Design the lower half of a folding sight post. Heights run up the post from the pivot axis, x forward.

Below, it turns between ears 6.4 mm apart, of 6.2 mm radius, with horns 4.8 mm high in front. It needs 0.1 mm of side play. A wave washer, 7.2 × 10.8 mm and 0.5 mm high, sits on the near side. Raised, it leans 18 degrees forward and stops on the base's floor, an arc of 20 mm radius whose lowest point is 6.5 mm under the pivot. The bolt has 6.96 mm lands and a sprung tooth pointing down the post, 4.2 mm from the axis, nose radius 0.6 mm; it must press the post onto that stop.

Above, a 5.715 mm tube is pressed in, foot at 6.5. Round it turns a sleeve whose 9.3 mm flange lies from 12.8 to 14.0 under an 8.3 mm neck, on a washer 0.3 mm high. The sleeve must never lift out.

Worst load: 50 N at 50 mm. Width limit 14 mm. 400 a year, outdoors.

Two needs pull apart: a hard hinge and a lip soft enough to close over the sleeve. Mild steel does both if only the knuckle is case-hardened. It is turned, milled from both sides and broached.

The knuckle is 6.3 mm wide with a 7 mm bore. Its square toe follows the floor's arc and stops the post. The detent groove is 1.2 mm wide, 4.4 mm deep from the axis and 0.45 mm forward of centre, so the tooth bears on the rear edge and turns the toe down. A pocket of 11 × 0.4 mm takes the washer.

Shoulders clear the ears by 0.1 mm. The neck narrows to 7.8 mm, then opens to an 11 mm socket bored 9.5 mm. A 5.7 mm seat grips the tube. Its floor comes within 0.36 mm of each shoulder's corner, the thinnest spot, to be watched in the load test.

After the sleeve is in, the rim is rolled to an 8.8 mm bore, 0.5 mm thick: it laps the flange by 0.25 mm a side and clears the neck.

The part in CadQuery (millimetres):

```python
"""Upright. rolled=False leaves the socket's rim straight, as it is until the sleeve is in."""

from math import hypot, pi, sqrt
import cadquery as cq

PLAY = 0.05
LEAN = 18  # degrees that the raised post leans forward
BASE_W = 12.7
PIVOT_H = 8.1
EAR_R = 6.2
EAR_GAP = 6.4
HORN_H = 4.8
HORN_R = 2.2
GAP_FLOOR, GAP_R = 1.6, 20
BORE_D = 7
EAR_PLAY = 0.1  # all on the near side: a wave washer holds the knuckle flat against the far ear
KNUCKLE_W, SHOULDER_R, HEEL_H = EAR_GAP - EAR_PLAY, EAR_R + EAR_PLAY, 5.6
TOE_R = 0.6  # the knuckle's square toe lands on the floor between the ears and stops the raised post
NECK_REAR, NECK_FRONT = -4, 5.4
FLARE_D, WAIST_D, WAIST_Z = 12.7, 7.8, 8.5
SOCKET_D, SOCKET_Z, SOCKET_TOP, SOCKET_BLEND = 11, 12, 14.5, 3
RIM_D, RIM_T = 8.8, 0.5  # the lip thickens by a quarter as it is rolled, and stays clear of the sleeve's neck
SOCKET_BORE, SOCKET_FLOOR = 9.5, 12.5  # still clear of the flange when rolling has drawn it in
RIM_BORE = 10.2  # before rolling; the step down to the socket's bore is the anvil that stops the rim
GROOVE_W, GROOVE_FLOOR, GROOVE_EDGE_R, GROOVE_ROOT_R = 1.2, 4.4, 0.6, 0.3  # detent groove
GROOVE_OFFSET = 0.45  # the tooth bears on the rear edge only, and so presses the toe onto its stop
POCKET_D, POCKET_DEPTH = 11, 0.4  # for the pivot washer
TUBE_SEAT, TUBE_Z = 5.7, 6.5  # pressed in, as no tool reaches round it into the socket
SIDE = cq.Plane.named("XZ", origin=(0, BASE_W, 0))  # side views are extruded from here, 2 * BASE_W deep


def on_circle(body, radius):
    """The edges across a body that lie on a circle about the pivot, lowest first."""
    return (
        body.edges("|Y")
        .filter(lambda e: abs(hypot(e.Center().x, e.Center().z) - radius) < 1e-4)
        .sort(lambda e: e.Center().z)
    )


def upright_profile(top):
    """Half of the upright as it is turned."""
    outline = (
        cq.Workplane("XY")
        .moveTo(FLARE_D / 2, HORN_H)
        .threePointArc((WAIST_D / 2, WAIST_Z), (SOCKET_D / 2, SOCKET_Z))
        .lineTo(SOCKET_D / 2, top)
        .lineTo(0, top)
        .lineTo(0, -FLARE_D)
        .lineTo(FLARE_D, -FLARE_D)
        .lineTo(FLARE_D, HORN_H)
        .close()
    )
    return (
        cq.Sketch()
        .face(outline.val())
        .vertices(cq.selectors.NearestToPointSelector((SOCKET_D / 2, SOCKET_Z, 0)))
        .fillet(SOCKET_BLEND)
    )


def knuckle_outline():
    """Toe, knuckle and neck, seen from the side."""
    floor = cq.Workplane(SIDE).moveTo(0, GAP_FLOOR + GAP_R - PIVOT_H).circle(GAP_R).extrude(2 * BASE_W)
    toe = (
        cq.Workplane(SIDE)
        .moveTo(EAR_R, 0)
        .lineTo(EAR_R, -EAR_R)
        .lineTo(0, -EAR_R)
        .threePointArc((-EAR_R * sqrt(0.5), EAR_R * sqrt(0.5)), (EAR_R, 0))
        .close()
        .extrude(2 * BASE_W)
        .intersect(floor)
        .edges("|Y")
        .edges(cq.selectors.NearestToPointSelector((EAR_R, 0, -EAR_R)))
        .fillet(TOE_R)
    )
    neck = (
        cq.Workplane(SIDE)
        .moveTo(NECK_REAR, 0)
        .rect(NECK_FRONT - NECK_REAR, WAIST_Z, centered=False)
        .extrude(2 * BASE_W)
    )
    knuckle = toe.rotate((0, 0, 0), (0, -1, 0), LEAN).union(neck)
    return on_circle(knuckle, EAR_R)[-2:].fillet(HORN_R)


def ear_room():
    """What is cut from each side of the knuckle: the shoulders clear the ears and their horns."""
    room = cq.Workplane(SIDE).circle(SHOULDER_R).extrude(2 * BASE_W)
    for side, height in ((1, HORN_H + EAR_PLAY), (-1, HEEL_H)):
        room = room.union(
            cq.Workplane(SIDE)
            .moveTo(side * EAR_R, height - 3 * EAR_R / 2)
            .rect(2 * EAR_R, 3 * EAR_R)
            .extrude(2 * BASE_W)
        )
    return on_circle(room, SHOULDER_R).fillet(HORN_R)


def pivot_bore():
    """The knuckle's bore with its detent groove."""
    groove = (
        cq.Workplane(SIDE)
        .moveTo(GROOVE_OFFSET, -GROOVE_FLOOR / 2)
        .rect(GROOVE_W, GROOVE_FLOOR)
        .extrude(2 * BASE_W)
        .edges("|Y")
        .fillet(GROOVE_ROOT_R)
    )
    bore = cq.Workplane(SIDE).circle(BORE_D / 2).extrude(2 * BASE_W).union(groove)
    return on_circle(bore, BORE_D / 2)[:2].fillet(GROOVE_EDGE_R)


rolled = True

rim_z = SOCKET_TOP - RIM_T
rim = (
    cq.Workplane("XY", origin=(0, 0, rim_z))
    .circle(SOCKET_D / 2)
    .circle(RIM_D / 2)
    .extrude(RIM_T)
    .edges(">Z")
    .edges(cq.selectors.RadiusNthSelector(-1))
    .fillet(RIM_T - PLAY)
)
top = rim_z if rolled else rim_z + 4 * rim.val().Volume() / (pi * (SOCKET_D**2 - RIM_BORE**2))

socket = (
    cq.Workplane(SIDE)
    .moveTo(-FLARE_D / 2, WAIST_Z)
    .rect(FLARE_D, SOCKET_TOP, centered=False)
    .extrude(2 * BASE_W)
)
upright = (
    cq.Workplane("XZ")
    .placeSketch(upright_profile(top))
    .revolve(360, (0, 0, 0), (0, 1, 0))
    .intersect(knuckle_outline().union(socket))
)
for side in (1, -1):
    upright = upright.cut(ear_room().translate((0, side * (BASE_W + KNUCKLE_W / 2), 0)))
upright = (
    upright.faces(">Z")
    .workplane(origin=(0, 0, 0))
    .cboreHole(TUBE_SEAT, SOCKET_BORE, top - SOCKET_FLOOR, top - TUBE_Z)
)
upright = upright.cut(pivot_bore())
pocket = cq.Workplane("XZ", origin=(0, -KNUCKLE_W / 2, 0)).circle(POCKET_D / 2).extrude(-POCKET_DEPTH)
upright = upright.cut(pocket)
if rolled:
    upright = upright.union(rim)
else:
    upright = upright.faces(">Z").workplane(origin=(0, 0, 0)).hole(RIM_BORE, top - rim_z)

result = upright
```
